- The installer of a gas meter takes this cover off to reach the field terminals, then closes it against dust and water jets (IP65).
- Datum: the face that seats on the housing.
- Housing: M98 x 1.5 internal thread, 14 mm deep. The outer 4.6 mm is opened to a plain 98.4 mm, with a lead-in, for a 95 x 2 mm O-ring.
- Lock screw: M4 with a 7 mm head, 4 mm high. It stands on the housing's face, 56.8 mm from the axis, and must keep the cover from turning wherever the thread brings it to rest.
- Inside: the terminal board's face lies 31.9 mm below the datum. Field wires bend in the space above it.
- Tools: bare hands, or a 12 mm bar across the cover if it sticks.
- Room air, -10 to 45 °C.
- Yearly need: 3,000.

What the installer needs is a lid that opens without special tools and seals each time. Die casting in A380 forms the notches and the tool slot at no extra cost; only the spigot and seat are machined.

- **Seal:** a 95 mm groove in the spigot squeezes the O-ring by (2 - 1.7) / 2 = 15% in the 98.4 mm bore. The squeeze is radial, so it doesn't depend on how hard the cover is tightened.
- **Lock:** the rim is 108 mm wide, and the screw's head reaches about 0.7 mm into one of its 46 notches. They are 15° apart at most. Backing off that far lifts the cover by only 1.5 x 15 / 360 = 0.06 mm.
- **Crown:** 20 mm high, with a 4 mm end wall. The slot for the bar is 13 mm wide and 4 mm deep. The wall steps inwards behind it and stays 4 mm thick. Even there, 44 mm remain above the terminal board for wires.

CAD program (FreeCAD, mm):

```python
"""Rear cover."""

import math

import FreeCAD as App
import Part
from FreeCAD import Vector

STOCK = 0.6  # on the machined faces of castings
CORD_W = 2.8
COVER_M = 98
BARREL_D = 104
MOUTH_L = 4.6
RIM_D, RIM_L, SPIGOT_L, SPIGOT_BORE = 108, 13, 13, 91
RIBS = 48
NOTCH_W = 5.5
NOTCH_R = 52.5
FRONT_L = 46
CROWN_R = 7
WRENCH_W = 13
WRENCH_ANGLE = -22.5
REAR_L, REAR_FACE_D, REAR_WALL, REAR_SLOT_DEPTH = 20, 82, 4, 4
SPIGOT_OUT = [(COVER_M - 2, -SPIGOT_L), (COVER_M, 1 - SPIGOT_L), (COVER_M, 0)]
COVER_GROOVE = (95, -MOUTH_L, CORD_W - MOUTH_L)

ORIGIN, AXIS_Z = Vector(0, 0, 0), Vector(0, 0, 1)


def turned(*steps):
    """Revolves (diameter, z) steps about z."""
    points = [Vector(0, 0, steps[0][1])]
    points += [Vector(d / 2, 0, z) for d, z in steps]
    points += [Vector(0, 0, steps[-1][1]), points[0]]
    return Part.Face(Part.makePolygon(points)).revolve(ORIGIN, AXIS_Z, 360)


def circles_above(shape, z):
    return [e for e in shape.Edges if isinstance(e.Curve, Part.Circle) and e.Vertexes[0].Z > z]


def rod(d, z0, z1):
    return Part.makeCylinder(d / 2, z1 - z0, Vector(0, 0, z0))


def tube(d, bore, z0, z1):
    return rod(d, z0, z1).cut(rod(bore, z0, z1))


def groove(shape, d, z0, z1):
    return shape.cut(tube(d + 10, d, z0, z1))


def rectangle(length, width, z):
    x, y = length / 2, width / 2
    return Part.makePolygon([Vector(-x, -y, z), Vector(x, -y, z), Vector(x, y, z), Vector(-x, y, z), Vector(-x, -y, z)])


def drafted(length, width, top, depth, draft):
    """Sinks a rectangle from the top along -z with draft."""
    inset = 2 * depth * math.tan(math.radians(draft))
    return Part.makeLoft([rectangle(length, width, top), rectangle(length - inset, width - inset, top - depth)], True, True)


def rib_angles():
    """The pattern round a cover, with gaps in line with the opening slot."""
    return [WRENCH_ANGLE + k * 360 / RIBS for k in range(RIBS) if k % (RIBS // 2) != 0]


def cover_shell(*crown):
    """Spigot and notched rim, as cast, under the given crown."""
    shell = turned((COVER_M + 1, -SPIGOT_L - STOCK), (COVER_M + 1.6, -STOCK), (RIM_D, -STOCK), (RIM_D - 0.6, RIM_L), (BARREL_D, RIM_L), *crown)
    shell = shell.makeFillet(CROWN_R, circles_above(shell, crown[-1][1] - 0.1))
    notch = drafted(4, NOTCH_W, RIM_L, RIM_L + 1, 1).translated(Vector(NOTCH_R + 2, 0, 0))
    return shell.cut([notch.rotated(ORIGIN, AXIS_Z, angle) for angle in rib_angles()])


def bar(length, width, top, depth):
    """A drafted strip across a cover, where the opening bar lies."""
    return drafted(length, width, top, depth, 3).rotated(ORIGIN, AXIS_Z, WRENCH_ANGLE)


def machine_spigot(cover):
    cover = cover.common(turned(*SPIGOT_OUT, (2 * RIM_D, 0), (2 * RIM_D, 2 * FRONT_L)))
    return groove(cover, *COVER_GROOVE)


def rear_cover_casting():
    cover = cover_shell((REAR_FACE_D, REAR_L))
    core = turned((SPIGOT_BORE, -SPIGOT_L - STOCK), (SPIGOT_BORE - 1.8, RIM_L - 2), (REAR_FACE_D - 2, REAR_L - REAR_WALL))
    core = core.makeFillet(2, circles_above(core, RIM_L - 2.1))
    cover = cover.cut(core)
    cover = cover.fuse(bar(SPIGOT_BORE - 1, WRENCH_W + 2 * REAR_WALL, REAR_L - REAR_WALL, REAR_SLOT_DEPTH)).removeSplitter()  # the wall behind the slot
    return cover.cut(bar(RIM_D, WRENCH_W, REAR_L, REAR_SLOT_DEPTH))


cover = machine_spigot(rear_cover_casting())

result = cover.removeSplitter()
Part.show(result)
```
